This part insulates a leg of a 600 V reactor core from the coil round it. Heights are from the top of the lower yoke.

- The leg is 61 mm wide and 62 mm deep. A 1.5 mm steel strap as wide as the leg lies on its front and another on its rear.
- The upper yoke's underside is at 155 mm.
- The coil reaches from 8 to 130 mm. Glass-polyester sticks stand between it and this part, and are glued to it.
- At least 14 mm of insulated surface must lie between the coil's top and bare steel on the leg.
- Test voltage 3,000 V; the coil beside it reaches 170 °C.
- Legs and straps are already in place when it goes on.
- 3,600 a year.

Since the leg already stands between its straps, a wound wrap suits better than a sleeve made to size: it follows whatever leg and straps measure together, nominally 61 x 65 mm. Aramid paper stands the heat.

Four turns of 0.25 mm make a 1 mm wall. At 20 kV/mm a single turn would hold 5 kV, so the other three are there for sharp strap edges and for the sticks that press on it. The outside is 63 x 67 mm, with corners of 1 mm radius.

It starts on the lower yoke and is 146 mm high. That leaves 16 mm of covered surface above the coil, over the 14 mm asked for, and stops 9 mm short of the upper yoke.

CAD program (FreeCAD, mm):

```python
"""Leg wrap."""

import FreeCAD as App
import Part
from FreeCAD import Vector

STRIP = 61
STACK = 62
CORE_BOTTOM = 3
WINDOW_FLOOR = CORE_BOTTOM + STRIP
STRAP_T = 1.5
STRAP_FACE = STACK / 2 + STRAP_T
LEG_WRAP_T = 1
LEG_WRAP_TOP = 210
WRAP_X = STRIP / 2 + LEG_WRAP_T
WRAP_Y = STRAP_FACE + LEG_WRAP_T

height = LEG_WRAP_TOP - WINDOW_FLOOR

wrap = Part.makeBox(2 * WRAP_X, 2 * WRAP_Y, height, Vector(-WRAP_X, -WRAP_Y, 0))
corners = [e for e in wrap.Edges if e.BoundBox.ZLength > height / 2]
wrap = wrap.makeFillet(LEG_WRAP_T, corners)
wrap = wrap.cut(Part.makeBox(STRIP, 2 * STRAP_FACE, height, Vector(-STRIP / 2, -STRAP_FACE, 0)))

result = wrap
Part.show(result)
```
